In a pipette the plunger first meets a sprung stop, then pushes it further to blow out the last liquid. Design the moving stop. The datum is the top of the deck below it.

- Plunger stem: 10.2 mm outside, 7.7 mm inside at its end, which must land at 6 mm.
- The stop then moves down 4 mm and meets the deck. A 7 mm rod passes through its middle.
- Upward it rests against a ring at 20.5 mm, 13 mm in bore and 17.4 mm outside.
- A spring, 13.6 mm inside and 15.8 mm outside, stands on the deck and must hold it up from a length of 18.5 mm, with 10.6 N rising to 14.6 N.
- The neck round it is 16.6 mm in bore at the deck and 17 mm at 19 mm.
- The thumb can press 30 N. Steam at 121 °C. Yearly need: 20,000.

The stem has to land low while the spring pushes high, so the part becomes a cup with a rim, standing inside its own spring.

The rim is 16.5 mm across and 2 mm thick. The spring bears on its underside, and its top meets the ring. Below it the wall is 13.2 mm outside at most, which leaves 0.2 mm a side within the spring. The bore starts at 10.6 mm and widens upward with draft, so the stem enters freely.

The floor is 2 mm thick, with a 7.4 mm hole for the rod. At the bottom of travel it is simply clamped between stem and deck: 30 N on 35 mm² is 0.9 MPa, so plain PP is enough. All walls lie between 1.2 and 2 mm. The mould parts in the middle of the rim's edge, so neither flash nor gate touches a stop face.

CAD program (build123d, mm):

```python
"""Blow-out cup. The stem lands on its floor at the first stop.
z = 0 is the cup's underside, 4 mm above the deck at rest. DECK_Z, CUP_Z and NUT_Z count from the foot of the pipette's handle."""

from math import radians, tan
from build123d import *

DRAFT = 0.5
LEAN = tan(radians(DRAFT))
PLAY = 0.2  # a side, between mouldings that slide
LEAD_IN = 0.3
BLOW_OUT = 4
DECK_Z = 83
STEM_D = 10.2
ROD_D = 7
NUT_Z = 103.5
CUP_D, CUP_RIM_D, CUP_T = 13.2, 16.5, 2
CUP_Z = DECK_Z + BLOW_OUT

h, hole, bore = NUT_Z - CUP_Z, ROD_D / 2 + PLAY, STEM_D / 2 + PLAY
with BuildPart() as cup:
    with BuildSketch(Plane.XZ):
        Polygon((hole, 0), (CUP_D / 2 - h * LEAN, 0), (CUP_D / 2, h - CUP_T), (CUP_RIM_D / 2 - LEAD_IN, h - CUP_T),
                (CUP_RIM_D / 2, h - CUP_T + LEAD_IN), (CUP_RIM_D / 2, h), (bore + h * LEAN, h), (bore, CUP_T), (hole, CUP_T), align=None)
    revolve()

result = cup.part
```
